A patient in a walking frame leans forward on a chest pad with about 300 N. The pad hangs on a level 28 mm steel tube by two screws, 69 mm either side of the middle, and needs a second pair 95 mm straight below them so that it can't tip. Design the support for this lower pair; it hangs from the same tube and takes about half the load. Each screw passes fore and aft through a steel sleeve 9.4 mm across and 29 mm long, which needs a seat in the support. It is used indoors and wiped with disinfectant, at 300 a year.

A single U of tube, open at the top, holds both lower screws and needs only two joints to the tube above. I bend it from 28 × 2 mm tube, so that the same sleeves fit at both levels and the pad meets two tubes in one plane.

Strength doesn't decide: 150 N × 95 mm shared by two legs gives 150 × 95 / (2 × 992) = 7 MPa. Mild steel S235 bends and welds easily, so it is enough. Bare, it would rust under the disinfectant, so it is painted after the sleeves and the upper tube are welded to it.

The legs stand 262 mm apart. With a 42 mm bend radius, the lower run stays straight to 89 mm either side of the middle, which keeps the 9.5 mm sleeve holes at 69 mm clear of the bends. The tops of the legs are notched to the upper tube's 28 mm diameter, so they seat round it for welding.

The model, in OpenSCAD:

```openscad
// Chest loop.

$fn = 180;
eps = 0.01;

SIDES = [-1, 1];  // right, left
TUBE_D = 28;
TUBE_WALL = 2;
ARM_Z = 1075;
NOTCH_LAND = 6;
PAD_SLEEVE_D = 9.5;
CHEST_BEND = 42;
CHEST_SCREW_Y = 69;
LOOP_Y = 131;
LOOP_Z = 980;

BOTTOM_Z = LOOP_Z - ARM_Z;
BEND_Y = LOOP_Y - CHEST_BEND;
BEND_Z = BOTTOM_Z + CHEST_BEND;

// A round hole along the turned z axis, centred on point.
module bore_at(point, turn, d, length = 60) {
    translate(point)
        rotate(turn)
            cylinder(d = d, h = length, center = true);
}

// A solid U of round bar, with its two ends at top_z.
module bent_rod(d, top_z) {
    translate([0, 0, BOTTOM_Z])
        rotate([90, 0, 0])
            cylinder(d = d, h = 2 * (BEND_Y + eps), center = true);

    for (a = [0, 180])
        rotate([0, 0, a]) {
            translate([0, BEND_Y, BEND_Z])
                rotate([90, 0, 90])
                    rotate([0, 0, -90])
                        rotate_extrude(angle = 90)
                            translate([CHEST_BEND, 0])
                                circle(d = d);

            translate([0, LOOP_Y, BEND_Z - eps])
                cylinder(d = d, h = top_z - BEND_Z + eps);
        }
}

module bent_tube(d = TUBE_D, wall = TUBE_WALL) {
    difference() {
        bent_rod(d, -NOTCH_LAND);
        bent_rod(d - 2 * wall, -NOTCH_LAND + 1);
    }
}

difference() {
    bent_tube();
    for (s = SIDES) {
        bore_at([0, s * LOOP_Y, 0], [90, 0, 0], TUBE_D);
        bore_at([0, s * CHEST_SCREW_Y, BOTTOM_Z], [0, 90, 0], PAD_SLEEVE_D);
    }
}
```
